Behind a router's beam, a cable chain feeds the head as it travels. Its lower run needs a tray.

Datum: the beam's rear face, at its lower edge and mid-length; distances run toward the near end. M5 threads are at 115, 390, 665 and 940 mm, all 36 mm up. The chain is 72 mm wide and 26 high; its middle lies 43 mm behind the face and its underside 12 mm up. Its fixed end takes two M5 screws at 109 mm, 25 and 61 mm behind the face. Cable openings in the beam end at 60 mm and begin again at 1065, with their lower edge 47 mm up; keep clear of them.

The chain's bend travels between 330 and 1300 mm. With the head at the far end, the upper run hangs free over 1.29 m. Filled, the chain weighs about 10 N/m. 120 trays a year.

The tray fits between the two openings: it runs from 70 to 980 mm. At the near end of the travel, the lower run's last 320 mm therefore hang past it, and carry the bend and half of a short upper run as well. At 10 N/m these three load the links at the tray's end with about 0.5 + 0.75 + 0.5 = 1.8 N m. I accept that, because the same chain already spans 1.29 m unaided at the other end, where its links take 10 × 1.29² / 8 = 2.1 N m in the same sense.

A channel of 2 mm DC01 is cut by laser, folded twice and powder-coated. The floor is 92 mm deep. The back is 36 mm high and ends 46 mm up, just below the openings. A 14 mm lip at the outer edge keeps the chain from walking off and stiffens the floor.

The chain's side runs 7 mm from the beam. The back takes 2 and a flat button head 2.75, so the chain clears the screws by about 2 mm; a cap head would foul it. Two more holes hold the chain's fixed end.

The model, in build123d:

```python
"""X tray. Its back stands on y = 0, against the beam.

x = 0 is the beam's mid-length, with the near end toward -x; z = 0 is the floor's underside, 10 mm above the beam's lower edge.
"""

import math
from build123d import *

STOUT_SHEET = 2
BEAM_TUBE = (150, 240, 5)
X_CHAIN = (72, 26, 66, 36)
X_CHAIN_FIXED = -125
X_CHAIN_Y = -118
X_TRAY_X = (-980, -70)
X_TRAY_W = 92
X_TRAY_BACK = 36
TRAY_LIP = 14
X_TRAY_SCREWS, X_TRAY_SCREW_H = (-940, -665, -390, -115), 26
CHAIN_EAR_HOLE = 16
CLEAR = {3: 3.4, 4: 4.5, 5: 5.5, 6: 6.6, 8: 9, 10: 11}
RIGHT, LEFT, FRONT, REAR, UP, DOWN = (Vector(v) for v in ((1, 0, 0), (-1, 0, 0), (0, 1, 0), (0, -1, 0), (0, 0, 1), (0, 0, -1)))


def at(origin=(0, 0, 0), z=UP, x=None):
    """A place: its origin, where its z points and, if that matters, its x."""
    return Plane(origin=origin, z_dir=z, x_dir=x).location


def pierce(points, d):
    """Round holes in the open sketch."""
    with Locations(*points):
        Circle(d / 2, mode=Mode.SUBTRACT)


def flange(a, b, t, *legs, inset=0):
    """Folds the sheet that lies on z = 0 along its edge from a to b (anticlockwise), with an inside radius of t.

    Each leg is (angle, length): a positive angle folds upward, and lengths run along the underside from corner to corner.
    """
    a, b = Vector(a), Vector(b)
    along = (b - a).normalized()
    radii = [2 * t if angle > 0 else t for angle, _ in legs]
    backs = [r * math.tan(math.radians(abs(angle)) / 2) for r, (angle, _) in zip(radii, legs)] + [0]
    point, way, edges = Vector(-backs[0], 0), Vector(1, 0), []
    edges.append(Edge.make_line(point, point + Vector(0, t)))
    for k, (angle, length) in enumerate(legs):
        side = way.rotate(Axis.Z, 90)
        centre, ahead = point + side * math.copysign(radii[k], angle), way.rotate(Axis.Z, angle)
        run = ahead * (length - backs[k] - backs[k + 1])
        ends = []
        for start in (point, point + side * t):
            middle, end = (centre + (start - centre).rotate(Axis.Z, turn) for turn in (angle / 2, angle))
            edges += [Edge.make_three_point_arc(start, middle, end), Edge.make_line(end, end + run)]
            ends.append(end + run)
        point, way = ends[0], ahead
    edges.append(Edge.make_line(*ends))
    across = Plane(origin=b - along * inset, x_dir=along.cross(UP), z_dir=-along)
    with Locations(at((a + b) / 2, UP, along)):
        Box((b - a).length + 8 * t, 2 * backs[0], 4 * t, mode=Mode.SUBTRACT)
    extrude(across * Face(Wire(edges)), amount=(b - a).length - 2 * inset, dir=-along)


def plate(outline, t, holes=()):
    """A flat cut from sheet: its corners, and holes as (points, diameter)."""
    with BuildSketch() as flat:
        Polygon(*outline, align=None)
        for points, d in holes:
            pierce(points, d)
    extrude(flat.sketch, amount=t, dir=UP)


def chain_screws(chain):
    """Across a chain's end bracket."""
    return (-chain[0] / 4, chain[0] / 4)


x0, x1 = X_TRAY_X
with BuildPart() as tray:
    screws = [(X_CHAIN_FIXED + CHAIN_EAR_HOLE, X_CHAIN_Y + BEAM_TUBE[0] / 2 + y) for y in chain_screws(X_CHAIN)]
    plate([(x0, -X_TRAY_W), (x1, -X_TRAY_W), (x1, 0), (x0, 0)], STOUT_SHEET, [(screws, CLEAR[5])])
    flange((x0, -X_TRAY_W), (x1, -X_TRAY_W), STOUT_SHEET, (90, TRAY_LIP))
    flange((x1, 0), (x0, 0), STOUT_SHEET, (90, X_TRAY_BACK))
    with BuildSketch(Plane.XZ):
        with Locations(*[(x, X_TRAY_SCREW_H) for x in X_TRAY_SCREWS]):
            Circle(CLEAR[5] / 2)
    extrude(amount=STOUT_SHEET, mode=Mode.SUBTRACT)

result = tray.part
```
